The lower end of a golf bag leans on two swinging jaws, and this bracket holds the right one above the trolley's base. Make 2,000 a year.

Axes: x from the middle, y rearward, z up from the ground. It stands on two M5 threaded seats at x 60: y 364, z 211.5 and y 440, z 205. They belong to two separate covers that meet at y 372.

The jaw's knuckle is 23.5 mm long and turns on an M4 screw centred at x 95, y 458, z 287. The screw's axis leans 39° forward from vertical. A wave washer, 0.5 mm thick when fitted, sits beside the knuckle. In its middle position the jaw faces 44° inward, and it must stop 24° either side of that. Its flat shoulders, 9.5 mm from the axis, are there to be stopped.

The bag presses on the pivot with 48 N forward, 39 N down and 64 N outward. It lives outdoors.

The load sits 82 mm above the rear seat and pushes forward, so the front foot is pressed down with (48 × 82 − 39 × 18) / 76 = 43 N, while the rear one is almost unloaded. Sideways, 64 N × 79 mm + 39 N × 35 mm = 6.4 N m tips the bracket outward, and the two screws hold it down. A light truss is enough. I mould it in PA6-GF30.

One 4.5 mm sole spans both seats, falling 6.5 mm for their different heights, 5 mm in a slope and 1.5 mm in a step, and so also ties the two covers together. Two sloping 5 mm ribs rise from it to the fork, with cross bars between them. Seen from the front, the truss steps outward, because the pivot lies 35 mm outside the screws.

The fork's ears are 5.1 mm thick and 24.4 mm apart, which leaves 0.9 mm for the washer and free play. Their ends are cut flat, and the corners meet the jaw's shoulders at 24° each way. No separate stop is needed.

The part in CadQuery (millimetres):

```python
"""Right bracket."""

import math
import cadquery as cq

FINE_DRAFT = 0.6
SIDES = (1, -1)
BAG_ANGLE = 129
CRADLE_X, CRADLE_SEATS = 60, ((364, 211.5), (440, 205))
LOWER_CRADLE = (458, 287)
JAW_X = 95
JAW_ANGLE = 44
JAW_SWING = 24
SHOULDER_Y = 9.5
FORK_INNER = 12.2
FORK_OUTER = 17.3
BRACKET_BAND = [(45, 195), (60, 195), (74, 210, 6), (98, 234, 14), (98, 320), (84, 320), (84, 241, 10), (67, 224, 8), (45, 224)]
BRACKET_RIB, BRACKET_BARS, BRACKET_FOOT = 5, (229, 245), 4.5


def polar(r, angle, about=(0, 0)):
    return about[0] + r * math.cos(math.radians(angle)), about[1] + r * math.sin(math.radians(angle))


def lean(height, draft=FINE_DRAFT):
    """How far a drafted wall moves over its height."""
    return abs(height) * math.tan(math.radians(draft))


def profile(plane, corners):
    """The lines and arcs through corners (x, y) or (x, y, radius), from a sharp first corner."""
    drawn = plane.moveTo(*corners[0][:2])
    for before, corner, after in zip(corners, corners[1:], corners[2:] + corners[:1]):
        if len(corner) < 3 or not corner[2]:
            drawn = drawn.lineTo(*corner[:2])
            continue
        p, r = cq.Vector(*corner[:2]), corner[2]
        a = (p - cq.Vector(*before[:2])).normalized()
        b = (cq.Vector(*after[:2]) - p).normalized()
        half = a.getAngle(b) / 2
        start, end = p - a * (r * math.tan(half)), p + b * (r * math.tan(half))
        middle = p + (b - a).normalized() * (r * (1 / math.cos(half) - 1))
        drawn = drawn.lineTo(start.x, start.y).threePointArc((middle.x, middle.y), (end.x, end.y))
    return drawn.close()


def outline(corners, grow, x):
    """The corners (y, z) of a side view, grown outward, at x."""
    points = [cq.Vector(x, *c) for c in corners]
    hand = math.copysign(1, sum(a.cross(b).x for a, b in zip(points, points[1:] + points[:1])))
    across = cq.Vector(hand, 0, 0)
    grown = []
    for k, p in enumerate(points):
        out_a = (p - points[k - 1]).normalized().cross(across)
        out_b = (points[(k + 1) % len(points)] - p).normalized().cross(across)
        grown.append(p + (out_a + out_b) * (grow / (1 + out_a.dot(out_b))))
    return grown


def stack(corners, levels):
    """A side view outline carried straight from level to level (x, grow)."""
    rims = [outline(corners, grow, x) for x, grow in levels]
    polygons = [rims[0], rims[-1]]
    for low, high in zip(rims, rims[1:]):
        for k in range(len(low)):
            polygons.append([low[k - 1], low[k], high[k], high[k - 1]])
    faces = [cq.Face.makeFromWires(cq.Wire.makePolygon(p, close=True)) for p in polygons]
    return cq.Workplane(obj=cq.Solid.makeSolid(cq.Shell.makeShell(faces)))


def box(x0, x1, y0, y1):
    return [(x0, y0), (x1, y0), (x1, y1), (x0, y1)]


def bar(a, b, width):
    """The outline of a rib from a to b."""
    across = cq.Vector(a[1] - b[1], b[0] - a[0]).normalized() * (width / 2)
    return [(p[0] + s * across.x, p[1] + s * across.y) for p, s in ((a, -1), (b, -1), (b, 1), (a, 1))]


def jaw_pivot():
    """The workplane across a jaw's pivot, in the cradle's axes."""
    tilt = math.radians(BAG_ANGLE - 90)
    return cq.Workplane(cq.Plane(origin=(JAW_X, *LOWER_CRADLE), xDir=(1, 0, 0), normal=(0, -math.sin(tilt), math.cos(tilt))))


def fork_ear():
    """About a jaw's pivot, in the cradle's axes: the corners of its flat top stop the jaw."""
    swing = math.radians(JAW_SWING)
    top = (SHOULDER_Y - 7 * math.sin(swing)) / math.cos(swing)
    return [(*polar(y, JAW_ANGLE + 90, polar(x, JAW_ANGLE)), r) for x, y, r in ((7.5, -7.5, 7), (7, top, 0), (-7, top, 0))]


def on_bracket(along, toward):
    return polar(toward, BAG_ANGLE - 90, polar(along, BAG_ANGLE, LOWER_CRADLE))


BRACKET_PARTING = round(JAW_X + max(fork_ear()[1:], key=lambda c: c[1])[0], 1)


def bracket_moulding():
    """A truss on two feet, which carries a fork for the jaw."""
    (front, front_z), (rear, rear_z), foot = *CRADLE_SEATS, BRACKET_FOOT
    head, heel = on_bracket(11, -14), on_bracket(-13, -14)
    toe, spur = (front + 8.6, front_z + 9.5), (rear + 9, rear_z + 3)
    sole = [(front - 10, front_z), (front + 9, front_z), (rear - 9, rear_z + 1.5), (rear - 8, rear_z), (rear + 11, rear_z)]
    ribs = [
        [*sole, (rear + 11, rear_z + foot), (rear - 8, rear_z + foot), (rear - 10, rear_z + foot + 1.5), (front + 9, front_z + foot), (front - 10, front_z + foot)],
        bar(toe, head, BRACKET_RIB),
        bar(spur, heel, BRACKET_RIB),
        bar(on_bracket(FORK_OUTER, -13), on_bracket(-FORK_OUTER, -13), BRACKET_RIB + 1),
        box(front - 10, front - 6.5, front_z + 1, front_z + 12),
        box(front + 6.5, front + 9.8, front_z + 1, front_z + 10.6),
        box(rear - 10.5, rear - 7, rear_z + 2, front_z + 10),
        box(front + 8, rear - 8, front_z + 7.4, front_z + 10.2),
    ]
    for z in BRACKET_BARS:
        ribs.append(bar(*((a[0] + (b[0] - a[0]) * (z - a[1]) / (b[1] - a[1]), z) for a, b in ((toe, head), (spur, heel))), BRACKET_RIB - 1))

    bracket = cq.Workplane()
    for rib in ribs:
        bracket = bracket.union(stack(rib, [(44, lean(CRADLE_X - 44)), (99, lean(CRADLE_X - 44) - lean(99 - 44))]))
    band = profile(cq.Workplane("XZ", origin=(0, 340, 0)), BRACKET_BAND).extrude(-150)
    bracket = bracket.intersect(band)

    ear = profile(jaw_pivot(), [(-11, -12), (3, -12), *fork_ear()]).extrude(20, both=True)
    for s in SIDES:
        middle = s * (FORK_INNER + FORK_OUTER) / 2
        cheek = stack(
            bar(on_bracket(middle, -20), on_bracket(middle, 20), FORK_OUTER - FORK_INNER),
            [(80, -lean(BRACKET_PARTING - 80)), (BRACKET_PARTING, 0), (110, -lean(110 - BRACKET_PARTING))],
        )
        bracket = bracket.union(ear.intersect(cheek))

    for y, z in CRADLE_SEATS:
        bracket = bracket.cut(cq.Workplane(origin=(CRADLE_X, y, z - 1)).circle(5.5 / 2).extrude(foot + 2))
    return bracket


def make_right_bracket():
    return bracket_moulding().cut(jaw_pivot().circle(4.2 / 2).extrude(20, both=True))


result = make_right_bracket()
```
